- Closes a pneumatic clamp's cylinder and guides its 12 mm rod, which slides 29.5 mm and turns 90°. Datum: body front face, + outward.
- Body: 28.5 mm seat ending at −12, then 25 mm bore. A ring nut of 23.3 mm bore presses at −4.5; an M4 cone point bears at −9, from the body's port face on the −x side.
- Fixture: 23 h9 pilot from 0 to +3; the rest passes through its bore.
- Clamp arm comes down to +27.5. Piston bumper, 18 mm across, stops at −25.1.
- Holds a U-cup 12 x 16 x 3, coil scraper 12 x 16 x 2 under a 16.8 x 0.5 washer and 1 mm wire ring, and O-ring 22 x 1.5.
- Holds a radial pin at −21, also on the −x side: 4.96 mm shank, 8 mm long, 6.4 x 0.9 head, tip 3 mm from the axis.
- Loads: 13.6 N m rod bending, 736 N outward, 790 N sideways on the pin.
- Greased inside; chips and coolant outside. 4,000 yearly.

Bending from the rod decides the length of the guide. Two lands, 8.5 and 8.8 mm long with middles 31 mm apart, turn 13.6 N m into about 440 N each, or 4.3 MPa on the front one. The pocket between them stores grease. The nose ends at +26.5, which leaves 1 mm under the arm.

The cover is turned from 6061-T6. Pilot, flange, guide bore and seal seats come from one chucking, so they share an axis. Honing and hard anodising make the bore a bearing without a bush.

The gasket groove is 22.6 mm across and squeezes the O-ring by a fifth. The pin's seat is a flat 11 mm from the axis, open at the sides so that pliers reach the head. A 90° dimple takes the cone point and fixes the cover's angle. A blocked arm at 2.5 N m puts about 200 MPa on the pin hole's inner edge, which is to be tested.

The part in OpenSCAD (millimetres):

```openscad
// Rod cover. Its origin lies in the plane of the body's front face.

$fn = 96;
eps = 0.01;

BORE = 25;
ROD = 12;
CLAMP_STROKE = 20;
SWING_STROKE = 9.5;
STROKE = CLAMP_STROKE + SWING_STROKE;
EDGE = 0.3;  // lead-in on spigots and bores
COATED_SLIP = 0.1;  // taken off the diameter of a spigot that slides into its seat, with room for the hard anodising on both
BODY_L = 83;
FLOOR_T = 3;  // closed rear end
FLOOR_Z = FLOOR_T - BODY_L;
SEAT_D = 28.5;
SEAT_Z = -12;
LOCK_Z = -9;
NUT_T = 3.5;
NUT_FACE_Z = -1;
NOSE_D = 22.6;
NOSE_Z = 26.5;
NOSE_CHAMFER = 1.2;
PILOT_D = 22.95;  // the middle of 23 h9 once anodised, for the fixture's bore
PILOT_Z = 3;
FLANGE_Z = NUT_FACE_Z - NUT_T;
MOUTH_D = 17;
MOUTH_Z = 22;
RING_GROOVE_D = 17.8;
RING_GROOVE_W = 1.2;
SCRAPER_SEAT_D = 16;
SCRAPER_SEAT_L = 2;
CUP_GROOVE_D = 16;  // for a 12 x 16 x 3 U-cup
CUP_GROOVE_W = 3.5;
CUP_GROOVE_Z = 14.5;
GREASE_D = 16.8;  // grease pocket between the two bearing lands
GREASE_ZS = [-16, 6];
GASKET_GROOVE_D = 22.6;  // squeezes it by a fifth
GASKET_GROOVE_W = 2;
GASKET_Z = -15.5;
DIMPLE_D = 3.2;  // 90 degree seat of the set screw's point
PIN_Z = -21;
PIN_HOLE = 5;
PIN_SEAT_R = 11;  // the seat is a flat, open at the sides, where pliers reach the head
PIN_SEAT_Z = -17.5;
BUMPER_T = 2;
SPACER_L = 7.5;
MAGNET_T = 3;
WEAR_T = 3;
RING_PLAY = 0.2;  // round the magnet and the wear ring
PISTON_LAND = 1.5;
SEAL_GROOVE_W = 2.5;
HEEL_L = 2;
PISTON_L = MAGNET_T + WEAR_T + 2 * RING_PLAY + 2 * PISTON_LAND + SEAL_GROOVE_W + HEEL_L;
PISTON_Z = FLOOR_Z + BUMPER_T;  // its rear face
SHOULDER_Z = PISTON_Z + PISTON_L + SPACER_L;
COVER_END_Z = SHOULDER_Z + BUMPER_T + STROKE;  // the front bumper meets it at the end of the stroke
RETAINER_T = 0.5;

flange_d = SEAT_D - COATED_SLIP;
land_d = BORE - COATED_SLIP;
pilot_step = (PILOT_D - NOSE_D) / 2;
scraper_z = MOUTH_Z - SCRAPER_SEAT_L;
ring_z = MOUTH_Z + RETAINER_T;

// A place at r from the axis toward the port face, its own z pointing outward.
module on_port_side(r, z, y = 0) {
    translate([-r, y, z]) rotate([0, -90, 0]) children();
}

// A round feature, from its corners as [diameter, z].
module revolved(points) {
    rotate_extrude() polygon([for (p = points) [p[0] / 2, p[1]]]);
}

module ring(bore, outside, z0, z1) {
    revolved([[bore, z0], [outside, z0], [outside, z1], [bore, z1]]);
}

difference() {
    revolved([
        [ROD + 2 * EDGE, COVER_END_Z], [land_d - 2 * EDGE, COVER_END_Z],
        [land_d, COVER_END_Z + EDGE], [land_d, SEAT_Z],
        [flange_d - 2 * EDGE, SEAT_Z], [flange_d, SEAT_Z + EDGE],
        [flange_d, FLANGE_Z - EDGE], [flange_d - 2 * EDGE, FLANGE_Z],
        [PILOT_D, FLANGE_Z], [PILOT_D, PILOT_Z - pilot_step], [NOSE_D, PILOT_Z],
        [NOSE_D, NOSE_Z - NOSE_CHAMFER], [NOSE_D - 2 * NOSE_CHAMFER, NOSE_Z],
        [MOUTH_D + 2 * EDGE, NOSE_Z], [MOUTH_D, NOSE_Z - EDGE],
        [MOUTH_D, MOUTH_Z], [SCRAPER_SEAT_D, MOUTH_Z],
        [SCRAPER_SEAT_D, scraper_z], [ROD, scraper_z], [ROD, COVER_END_Z + EDGE]
    ]);

    // Grooves for the wire ring, the rod seal, the grease and the gasket
    ring(ROD, RING_GROOVE_D, ring_z, ring_z + RING_GROOVE_W);
    ring(0, CUP_GROOVE_D, CUP_GROOVE_Z, CUP_GROOVE_Z + CUP_GROOVE_W);
    ring(0, GREASE_D, GREASE_ZS[0], GREASE_ZS[1]);
    ring(GASKET_GROOVE_D, SEAT_D, GASKET_Z - GASKET_GROOVE_W / 2, GASKET_Z + GASKET_GROOVE_W / 2);

    // Seat of the guide pin
    translate([-PIN_SEAT_R - BORE, -BORE / 2, COVER_END_Z - eps])
        cube([BORE, BORE, PIN_SEAT_Z - COVER_END_Z + eps]);
    on_port_side(PIN_SEAT_R, PIN_Z)
        revolved([
            [0, -PIN_SEAT_R], [PIN_HOLE, -PIN_SEAT_R], [PIN_HOLE, -EDGE],
            [PIN_HOLE + 2 * (EDGE + eps), eps], [0, eps]
        ]);

    // Dimple for the set screw
    on_port_side(SEAT_D / 2, LOCK_Z)
        translate([0, 0, -DIMPLE_D / 2])
            cylinder(h = DIMPLE_D / 2, r1 = 0, r2 = DIMPLE_D / 2);
}
```
